Keep sweat and light rain out of the electronics room of a belt-worn box. The seal sits between the box's rim and a flat printed lid that is taken off for service.

Measured from the box's centreline (x) and the belt's middle (y):
- the room's rim is 112 mm wide, from y = -37 to y = 35, with 6 mm radius lower corners; its walls are 2 mm thick;
- from y = 3 to y = 27 each side wall has a slot, open to the rim and filled flush with it by a 2 mm rubber plate, through which the leads pass;
- four lid screws stand at x = ±50.5, y = -31.5 and y = 34, in round posts of 6.4 mm on pillars 11 mm square;
- the posts hold the lid 1 mm above the rim;
- the lid has only six small screws, so the seal must close under light pressure.

Quantity: 40 a year.

Light clamping and a printed, slightly uneven rim call for a soft seal. Closed-cell EPDM foam closes at low pressure and does not soak up water. It is cut in one piece from 1.5 mm sheet, so the loop has no joint to leak.

The posts set the gap at 1 mm, which squeezes the foam by a third however hard the screws are turned.

The frame follows the 2 mm walls on all four sides, and runs on over the tops of the rubber plates. A plain frame would leave the screws as a way in, so each has an eye round it: 10 mm outside, with a 6.6 mm hole that clears the post by 0.1 mm all round. That leaves a 1.7 mm ring of foam, which lies on the pillar. The eyes also locate the gasket's corners. Between them run limp strips of up to 91 mm, no wider than the walls, so the gasket is glued to the rim before the lid is put on.

The part in build123d (millimetres):

```python
"""Lid gasket."""

from build123d import *

TRAY_W = 112
TRAY_LOW = -37
TRAY_HIGH = 108
TRAY_WALL = 2
TRAY_R = 6
GASKET_T = 1.5
CROSS_Y = 34
PILLAR = 11
LID_SCREWS = [(side * (TRAY_W - PILLAR) / 2, y) for y in (TRAY_LOW + PILLAR / 2, CROSS_Y, TRAY_HIGH - PILLAR / 2) for side in (-1, 1)]
TRAY_MIDDLE = (TRAY_LOW + TRAY_HIGH) / 2
TRAY_L = TRAY_HIGH - TRAY_LOW


def tray_outline(inset=0, low=TRAY_LOW, high=TRAY_HIGH):
    """The box's outline, or what lies of it between two heights."""
    with BuildSketch() as outline:
        with Locations((0, TRAY_MIDDLE)):
            RectangleRounded(TRAY_W - 2 * inset, TRAY_L - 2 * inset, TRAY_R - inset)
        with Locations((0, (low + high) / 2)):
            Rectangle(2 * TRAY_W, high - low, mode=Mode.INTERSECT)
    return outline.sketch


LID_STOP_D = 6.4
ROOM_TOP, BAY_FOOT = CROSS_Y - TRAY_WALL / 2, CROSS_Y + TRAY_WALL / 2


def flat_lid_gasket():
    with BuildSketch() as flat:
        add(tray_outline(high=BAY_FOOT))
        add(tray_outline(TRAY_WALL, high=ROOM_TOP), mode=Mode.SUBTRACT)
        with Locations(LID_SCREWS[:4]):  # an eye round each screw
            Circle(PILLAR / 2 - 0.5)
            Circle(LID_STOP_D / 2 + 0.1, mode=Mode.SUBTRACT)
    return flat.sketch


with BuildPart() as gasket:
    extrude(flat_lid_gasket(), GASKET_T)

result = gasket.part
```
